Fifty times a year we need the part that carries the rear end of a swing axle's 20 mm pivot pin in an off-road carrier. With the pin's axis as datum, it stands against two cross rails with flush faces: a 30 mm one with an 8 mm slot, centred 15 mm below, and a 20 mm one with a 6 mm slot, centred 121 mm above. Two struts butt on its front, with M8 threads 90.6 mm to each side at 73.8 mm up and 87.3 mm to each side at 92.6 mm up. Cable plugs must pass between 49 and 99 mm up, over 62 mm to each side. The pin's end has a 0.8 mm chamfer and stays 1.5 mm clear of the rails' faces. The axle's beam, 60 mm high, swings 15 mm in front of those faces. A wheel shock puts 4.1 kN down on the pin and 4.6 kN up on one strut. The side frames leave 330 mm of width; mud and water reach it.

All the interfaces lie in one plane, so this is a plate: 6061-T6, 10 mm thick, laser-cut, then drilled and reamed for the pin. The bore is H7, because play here would let the axle knock. A 0.8 mm lead-in helps the pin enter. Less that, the pin's chamfer and the 1.5 mm behind its end, 6.9 mm of the bore bear, and the pressure at 4.1 kN is 4,100 / (20 × 6.9) = 30 MPa. Below the bore 20 mm of metal remain, so tearing out shears at about 10 MPa.

The plate is 250 mm wide and spans both rails, 161 mm high. Four M6 go to the lower rail, nearest the pin, and three M5 to the upper one. The M6 have button heads, 3.3 mm high, as the beam swings 5 mm in front of the plate. The plugs pass a 140 × 62 mm window with 15 mm corners. It leaves 31 mm of web over the pin's bore and about 13 mm beside the nearest strut hole. Tumbling breaks the edges.

CAD program (CadQuery, mm):

```python
"""Bulkhead. Drawn flat, x across the robot and y up from the ground; the top face looks back."""

import math

import cadquery as cq

PIVOT_Z, SWING = 285, 10  # height of the pin's axis over the ground; degrees that the axle swings to each side, and that the struts lean
LEAD_IN = 0.8
SMALL, LARGE = 20, 30  # slotted profiles, slot 6 and slot 8
FRAME_TOP = 416
TOP_Z, LOW_Z = FRAME_TOP - SMALL / 2, PIVOT_Z - LARGE / 2
THICK = 10
PIN_D = 20
BULKHEAD_W, BULKHEAD_WINDOW = 250, (140, 62, 357)  # window: width, height, middle
BULKHEAD_LOW_Y, BULKHEAD_TOP_Y = (-100, -45, 45, 100), (-100, 0, 100)
STRUT_Y = 102
STRUT_ROWS = (22, 41)
BUFFER_H = 5
CLEAR = {2.5: 2.7, 3: 3.4, 4: 4.5, 5: 5.5, 6: 6.6, 8: 9, 10: 11}
SIDES = (1, -1)


def strut_screw(s, z):
    """The place in the plate of a screw at height z on the leaning strut of side s."""
    lean, height = math.radians(SWING), LARGE + BUFFER_H + z
    return (
        s * (STRUT_Y * math.cos(lean) - height * math.sin(lean)),
        PIVOT_Z + STRUT_Y * math.sin(lean) + height * math.cos(lean),
    )


STRUT_SCREWS = [strut_screw(s, z) for s in SIDES for z in STRUT_ROWS]

low = LOW_Z - LARGE / 2
window = (  # the cables pass here
    cq.Workplane("XY", origin=(0, BULKHEAD_WINDOW[2], 0))
    .box(*BULKHEAD_WINDOW[:2], THICK, centered=(True, True, False))
    .edges("|Z")
    .fillet(15)
)
plate = (
    cq.Workplane("XY", origin=(0, (low + FRAME_TOP) / 2, 0))
    .box(BULKHEAD_W, FRAME_TOP - low, THICK, centered=(True, True, False))
    .edges("|Z")
    .fillet(6)
    .cut(window)
)
plate = (
    plate.faces(">Z")
    .workplane(origin=(0, 0, 0))
    .pushPoints(STRUT_SCREWS)
    .hole(CLEAR[8])
    .faces(">Z")
    .workplane(origin=(0, 0, 0))
    .pushPoints([(y, LOW_Z) for y in BULKHEAD_LOW_Y])
    .hole(CLEAR[6])
    .faces(">Z")
    .workplane(origin=(0, 0, 0))
    .pushPoints([(y, TOP_Z) for y in BULKHEAD_TOP_Y])
    .hole(CLEAR[5])
)

# The pin's bore, reamed H7, with a lead-in on the underside.
result = (
    plate.faces("<Z")
    .workplane(origin=(0, PIVOT_Z, 0))
    .cskHole(PIN_D, PIN_D + 2 * LEAD_IN, 90)
)
```
